A hinged plastic block in a small pump swings about 70° on this part each time the tube is changed.
- From the top down, the block has a hexagonal recess, 6.2 mm across flats and 2.5 mm deep, then a 5 mm hole through 17 mm of plastic.
- Directly below is a fixed, lined bush, 5 mm bore and 5 mm long. All turning should happen there, not in the plastic.
- Under the bush there is a space 2 mm deep and 8 mm wide, open to one side. Nothing may stand out below it.
- The part must not lift out in use, but has to come out for service.
- Side load: up to 38 N, acting 12 mm above the bush's middle.
- Lean of the block changes the squeeze on the tube, so play must be small.
- Splashes of ethanol or bleach are possible. 5,000 a year.

The turning has to happen in the bush, so the head is a hexagon, 6 mm across flats, that sits in the block's recess and turns with it. That suggests hexagon bar: the head keeps the bar's flats and only the shank is turned. I use 303 stainless, which cuts well.

The shank is 4.97 mm. Its 0.03 mm of play over a 5 mm bush lets the block lean 0.34°, and a looser shank would lean more. Bending is mild: 38 N × 12 mm over a 4.97 mm round gives 38 MPa.

A groove 3.2 mm in diameter and 0.65 mm wide takes a standard E-clip, DIN 6799 size 3.2, pushed on from the open side. It is placed for 0.25 mm of end float, so that the joint stays free. The whole pivot is 26.4 mm long and ends 0.1 mm inside the space. A 0.2 mm chamfer leads it into the bush.

CAD program (CadQuery, mm):

```python
"""Pivot, head up. z = 0 is its lower end, 26.4 mm below the block's top."""

import math

import cadquery as cq

MOTOR_L = 48
BASE_T = 6.5
DECK_Z = MOTOR_L + BASE_T
ROTOR_GAP = 0.5
ROTOR_H = 19.5
ROTOR_Z = DECK_Z + ROTOR_GAP
CAP_Z = ROTOR_Z + ROTOR_H
BLOCK_H = 19.5
BLOCK_Z = CAP_Z - BLOCK_H  # it stands on the end of the pivot's bush, clear of the deck
PIVOT_AF, PIVOT_HEAD = 6, 2.5
PIVOT_D = 4.97
PIVOT_L = 26.4
PIVOT_FLOAT = 0.25
BUSH_L = 5
CLIP_T = 0.6
CLIP_GROOVE = 3.2
GROOVE_W = 0.65
PIVOT_Z, BUSH_Z = CAP_Z - PIVOT_L, BLOCK_Z - BUSH_L
CLIP_Z = BUSH_Z - PIVOT_FLOAT - CLIP_T


def ring(outer, bore, length):
    return cq.Workplane("XY").circle(outer / 2).circle(bore / 2).extrude(length)


head = (
    cq.Workplane("XY")
    .workplane(offset=PIVOT_L)
    .polygon(6, PIVOT_AF / math.cos(math.pi / 6))
    .extrude(-PIVOT_HEAD)
)

pivot = (
    cq.Workplane("XY")
    .circle(PIVOT_D / 2)
    .extrude(PIVOT_L - PIVOT_HEAD)
    .faces("<Z")
    .edges()
    .chamfer(0.2)
    .union(head)
    .cut(ring(PIVOT_AF, CLIP_GROOVE, GROOVE_W).translate((0, 0, CLIP_Z - PIVOT_Z)))
)

result = pivot
```
